A servo motor sticks out of the round side of a robot's elbow and needs a cover that keeps splashes off but lets its heat out. The seat is a flat ring, 202 mm outside and 140 mm inside, centred on the motor. Three M5 threads lie on a 178 mm circle at 5°, 125° and 245°, counted from forward toward down. Above the seat the motor is 105 mm across up to 111 mm, and a 46 mm cap ends at 125 mm. Its power plug, 26 mm wide, reaches 69 mm from the axis at a height of 76 mm. A foam filter strip 10 mm high, made for IP54 vents, can be glued into any opening. 1,500 a year.

The plug sets the width. A barrel 158 mm across at the seat, with a 3 mm wall, passes it with a little over 3 mm to spare. It narrows to 146 mm where the dome begins, about 2° a side, so it leaves the mould cleanly. The end is a dome of 140 mm radius; the cover is 172 mm high, which leaves 44 mm over the motor's cap.

For the heat I cut a slot along the rim, 10 mm high, from 20° to 110°. With the forearm level it faces forward and down, where water runs off; when the elbow swings it upward, only the foam keeps splashes out. It lies between two screw ears. Because it is open at the rim, the tool needs no slide, and the seat closes its fourth side. The foam strip fills it.

The slot does little for the heat, though. It is the only way out and lies low, so warm air stays above it. At 30 °C over the room, and even without the foam, its 12 cm² exchange about 0.05 litres of air a second, which carries 2 W; the cover's wall passes about 10 W more. Most of the motor's heat must leave through its flange, into the aluminium elbow, so the load that the motor may carry all day has to be set with the cover on.

ABS is enough for a part that carries only itself. The three ears are 5 mm thick, with steel sleeves in 7.5 mm holes under the M5 screws, and end inside the seat's edge.

The model, in build123d:

```python
"""J3 motor cover. The seat is z = 0 and the motor's axis is z; x points forward and y down."""

import math
from bisect import bisect
from itertools import accumulate
from typing import NamedTuple
from build123d import *

DRAFT = 2  # degrees, on castings and mouldings
COVER_WALL, EAR_WIDTH, EAR_T = 3, 16, 5
SLEEVES = {4: (6, 9), 5: (7, 11), 6: (8, 13)}
SLEEVE_PLAY = 0.5
Y = Vector(0, 1, 0)
Z = Vector(0, 0, 1)


def polar(radius, angle):
    return radius * math.cos(math.radians(angle)), radius * math.sin(math.radians(angle))


def circle(diameter, count, first=0):
    """Points of a bolt circle."""
    return tuple(polar(diameter / 2, first + 360 * k / count) for k in range(count))


def section(x, y0, y1, z0, z1, n, mid, slope):
    """The outline across X at x: y0 to y1 wide at height mid, z0 to z1 high. n: 2 an ellipse, 6 nearly square, (above, below). Both halves lean in from mid by slope."""
    y, half, edges = (y0 + y1) / 2, (y1 - y0) / 2, []
    for high, power in zip((z1 - mid, z0 - mid), n if isinstance(n, tuple) else (n, n)):
        lean = min(slope * abs(high), 0.6 * half)
        turns = [k * math.pi / 400 for k in range(401)]
        rise = [abs(math.sin(t)) ** (2 / power) if 0 < k < 400 else 0 for k, t in enumerate(turns)]
        fine = [Vector(x, y + (half - lean * r) * math.copysign(abs(math.cos(t)) ** (2 / power), math.cos(t)), mid + high * r) for t, r in zip(turns, rise)]
        run = [0, *accumulate((b - a).length for a, b in zip(fine, fine[1:]))]
        spots = [(bisect(run, s := run[-1] * k / 12) - 1, s) for k in range(1, 12)]
        points = [fine[0], *(fine[i] + (fine[i + 1] - fine[i]) * ((s - run[i]) / (run[i + 1] - run[i])) for i, s in spots), fine[-1]]
        ways = [Vector(0, -lean, way * high).normalized() * (run[-1] / 12) for way in (1, -1)]
        edges.append(Edge.make_spline(points, ways, parameters=list(range(13)), scale=False))
    return Wire(edges)


def rounded(row, depth, how):
    """Rows that close an end over depth: a "dome", or a barrel about "z" which narrows at its tip, for draft."""
    x, y0, y1, z0, z1, n, mid = row
    y, out = (y0 + y1) / 2, []
    for f in (0.12, 0.2, 0.3, 0.4, 0.5, 0.6, 0.7, 0.8, 0.87, 0.93, 0.97, 0.99, 1):
        fz = f if how == "dome" else 1 - (1 - f) ** 4 * 1.3
        out.append((x + depth * (1 - math.sqrt(1 - f * f)), y + (y0 - y) * f, y + (y1 - y) * f, mid + (z0 - mid) * fz, mid + (z1 - mid) * fz, n, mid))
    return out


def even(rows):
    """Rows at even steps, on curves that pass through the given ones and never overshoot them."""
    flat = [(*r[:5], *(r[5] if isinstance(r[5], tuple) else (r[5], r[5])), r[6]) for r in rows]
    steps = [math.hypot(b[0] - a[0], max(abs(v - u) for u, v in zip(a[1:5], b[1:5]))) for a, b in zip(flat, flat[1:])]
    rates = [[(v - u) / h for u, v in zip(a, b)] for a, b, h in zip(flat, flat[1:], steps)]
    slopes = [rates[0], *([2 * p * q / (p + q) if p * q > 0 else 0 for p, q in zip(a, b)] for a, b in zip(rates, rates[1:])), rates[-1]]
    out, count = [], min(max(round(sum(steps) / 15), 20), 40)
    for i in range(count):
        s, k = i * sum(steps) / (count - 1), 0
        while k < len(steps) - 1 and s > steps[k]:
            s, k = s - steps[k], k + 1
        t, h = s / steps[k], steps[k]
        r = [(1 + 2 * t) * (1 - t) ** 2 * a + t * (1 - t) ** 2 * h * p + t * t * (3 - 2 * t) * b + t * t * (t - 1) * h * q for a, b, p, q in zip(flat[k], flat[k + 1], slopes[k], slopes[k + 1])]
        out.append((*r[:5], (r[5], r[6]), r[7]))
    return out


def body(rows, wall=0.0, start=None, end=None, draft=1.5, at=Plane.XY):
    """A smooth solid along the x of at, through rows (x, y0, y1, z0, z1, n, mid). start, end: (depth, how) closes that end. With wall: the room inside it."""
    if wall:
        beside = [(rows[max(k - 1, 0)], rows[min(k + 1, len(rows) - 1)]) for k in range(len(rows))]
        rows = [(r[0], *(r[i] + wall * math.hypot(1, (b[i] - a[i]) / (b[0] - a[0])) * (1 if i % 2 else -1) for i in range(1, 5)), *r[5:]) for r, (a, b) in zip(rows, beside)]
    for way, how in ((1, start), (-1, end)):
        first, *rest = rows[::way]
        first = (first[0] + way * (wall if how else -bool(wall)), *first[1:])
        rows = ((rounded(first, way * (how[0] - wall), how[1]) if how else [first]) + rest)[::way]
    rows = even(rows)
    beside = [(rows[max(k - 1, 0)], rows[min(k + 1, len(rows) - 1)]) for k in range(len(rows))]
    steep = [min(math.hypot(1, max(abs(b[1] - a[1]), abs(b[2] - a[2])) / (b[0] - a[0])), 4) for a, b in beside]
    return Solid.make_loft([at * section(*r, math.tan(math.radians(draft)) * s) for r, s in zip(rows, steep)])


CROWN_EDGE = 8
J3_COVER_SCREWS = circle(178, 3, 5)
J3_COVER_ROWS = [(0, -79, 79, -79, 79, 2.2, 0), (80, -76, 76, -76, 76, 2.25, 0), (172, -72, 72, -72, 72, 2.3, 0)]
J3_COVER_CROWN = 140
J3_VENT, J3_VENT_HEIGHT = (20, 110), 10  # from and to, in degrees: a slot along the cover's rim, which a filter closes
UPRIGHT = Plane((0, 0, 0), Z, -Y)  # rows run along z; their y is the cover's -x, their z its -y


class Shell(NamedTuple):
    """A moulding: its outer form, the room inside, and what is left open through its wall."""
    outer: Part
    room: Part
    openings: tuple = ()


def ears(points, reach=18):
    """Screw ears on the rim, each tied back toward the cover's middle."""
    x0, y0 = (sum(p[i] for p in points) / len(points) for i in (0, 1))
    with BuildSketch() as tabs:
        for x, y in points:
            with Locations(Location((x, y), math.degrees(math.atan2(y0 - y, x0 - x)))):
                with Locations((reach / 2, 0)):
                    SlotCenterToCenter(reach, EAR_WIDTH)
    extrude(tabs.sketch, EAR_T, dir=Z, taper=DRAFT)


def pins(diameter, at, low=-1, high=EAR_T + 1):
    return tuple(Pos(x, y, low) * Solid.make_cylinder(diameter / 2, high - low) for x, y in at)


def sleeve_holes(screw, at):
    return pins(SLEEVES[screw][0] + SLEEVE_PLAY, at)


def crowned(rows, crown, wall=0):
    """A barrel that ends in a shallow dome of radius crown, with a crease round it. With wall: the room inside it."""
    end, y0, y1, z0, z1 = rows[-1][:5]
    with BuildPart() as barrel:
        add(body(rows, wall, draft=0, at=UPRIGHT))
        with Locations(UPRIGHT.from_local_coords((end - crown, (y0 + y1) / 2, (z0 + z1) / 2))):
            Sphere(crown - wall, rotation=(0, 90, 0), mode=Mode.INTERSECT)
        fillet(barrel.faces().filter_by(GeomType.SPHERE).sort_by(Axis.Z)[-1].edges(), CROWN_EDGE - wall)
    return barrel.part


def domed(rows, crown, screws, screw):
    with BuildPart() as outer:
        add(crowned(rows, crown))
        ears(screws)
    return Shell(outer.part, crowned(rows, crown, COVER_WALL), sleeve_holes(screw, screws))


def j3_vent():
    with BuildPart() as vent:
        with BuildSketch(Plane.XY.offset(-1)):
            Polygon(polar(60, J3_VENT[0]), *(polar(140, angle) for angle in J3_VENT), polar(60, J3_VENT[1]), align=None)
        extrude(amount=J3_VENT_HEIGHT + 1, taper=1)
    return vent.part


def j3_shell():
    shell = domed(J3_COVER_ROWS, J3_COVER_CROWN, J3_COVER_SCREWS, 5)
    return shell._replace(openings=(*shell.openings, j3_vent()))


shell = j3_shell()

with BuildPart() as cover:
    add(shell.outer)
    add(shell.room, mode=Mode.SUBTRACT)
    add(list(shell.openings), mode=Mode.SUBTRACT)

result = cover.part
```
